The power electronics of a cart are wired on the bench and then lowered into a sheet-metal box as one panel. This part carries them.

Positions are x, y in mm from the middle:

- Box: 347 × 477 inside. At the plate's height, three M6 screw heads stand 6 mm in from each of the walls at y ±238.5. Four M6 posts at ±90, ±222, 10.5 mm high.
- M5 screws from above, about each unit's middle: heat sink (65, 135) ±55, ±48; controller (78, −155) ±78, ±48; five capacitors (0, ±65, ±130; 0), y ±40; contactor (−52, −180), x ±38; resistors (10, −72) and (112, −72), x ±44; receiver (−105, 185), x ±50; converter (−103, −75), x ±53.
- Four M8 studs at ±32.5, ±35.
- Circuit board on six pressed-in M3 standoffs: x −150, −90, −30; y 71, 129.
- Units weigh about 8 kg; the cart shakes.
- No access from below. 60 a year.

With no access from below, every thread has to be in the plate itself. That settles the thickness: 5 mm of S235 gives an M5 screw one diameter of thread. Aluminium would be lighter, but its threads are weaker under shaking and weight does not matter here.

The plate is laser-cut to 326 × 460 mm with 6 mm corners, which leaves 10.5 and 8.5 mm to the box's walls, and 2.5 mm to the screw heads in them. It can be lowered in with the wiring on it. The outermost holes still have over 4 mm of edge.

There are 28 holes tapped M5 and four tapped M8. Six plain holes of 4.2 mm take the board's standoffs, and four of 6.6 mm the screws into the posts. Screw ends that come through below have the posts' height to stand in.

It is zinc-plated after tapping and stays flat, with no bends.

CAD program (build123d, mm):

```python
"""Mounting plate."""

from build123d import *

CORNERS = [(1, -1), (1, 1), (-1, -1), (-1, 1)]  # signs of x and y at the four corners
SIDES = (-1, 1)
CLEAR = {3: 3.2, 4: 4.5, 5: 5.5, 6: 6.6, 8: 9, 10: 11, 16: 17.5, 20: 22}  # clearance holes for metric screws
FAN_AT = (135, 60)
FAN = (80, 38)
MOUNT = (326, 460)
MOUNT_T = 5
MOUNT_POSTS = [(a * 90, b * 222) for a, b in CORNERS]
CAN_PITCH = 65
CAN_XS = [CAN_PITCH * k for k in range(-2, 3)]
PILLAR_Y = 35
UNITS = {  # middles on the mounting plate, body, screws from the middle
    "Heat sink": ([(65, FAN_AT[0])], (140, FAN[0], 83), [(x, y) for x in (-55, 55) for y in (-48, 48)]),
    "Controller": ([(78, -155)], (140, 120, 55), [(x, y) for x in (-78, 78) for y in (-48, 48)]),
    "Capacitor": ([(x, 0) for x in CAN_XS], (64, 64, 100), [(0, -40), (0, 40)]),
    "Contactor": ([(-52, -180)], (60, 60, 80), [(-38, 0), (38, 0)]),
    "Resistor": ([(10, -72), (112, -72)], (72, 44, 26), [(-44, 0), (44, 0)]),  # precharge, braking
    "Receiver": ([(-105, 185)], (85, 60, 35), [(-50, 0), (50, 0)]),
    "Converter": ([(-103, -75)], (90, 50, 30), [(-53, 0), (53, 0)]),
}
TERMINALS = {  # tapped M8, one for each power lug
    "Rectifier": [(x, 0) for x in (-39, -13, 13, 39)], "Disconnect": [(16, -15), (16, 15)], "Contactor": [(16, -14), (-16, 14)], "Controller": [(x, -10) for x in (-48, -16, 16, 48)],
    "Busbar": [(a * CAN_PITCH / 2, b * PILLAR_Y) for b in SIDES for a in SIDES],
}
BOARD_AT = (-90, 100)
BOARD_HOLES = [(x, y) for x in (-60, 0, 60) for y in (-29, 29)]


def discs(spots, d, z=0):
    """Circles at these places, level at z."""
    with BuildSketch(Plane.XY.offset(z)) as circles:
        with Locations(*spots):
            Circle(d / 2)
    return circles.sketch


STANDOFF_D = {3: 4.2, 6: 8.7}
UNIT_SCREWS = [(a + x, b + y) for middles, _, screws in UNITS.values() for a, b in middles for x, y in screws]
BOARD_POSTS = [(BOARD_AT[0] + x, BOARD_AT[1] + y) for x, y in BOARD_HOLES]

with BuildPart() as plate:
    with BuildSketch():
        RectangleRounded(*MOUNT, 6)
    extrude(amount=MOUNT_T)
    for spots, d in ((MOUNT_POSTS, CLEAR[6]), (UNIT_SCREWS, 5), (TERMINALS["Busbar"], 8), (BOARD_POSTS, STANDOFF_D[3])):
        extrude(discs(spots, d), MOUNT_T, mode=Mode.SUBTRACT)

result = plate.part
```
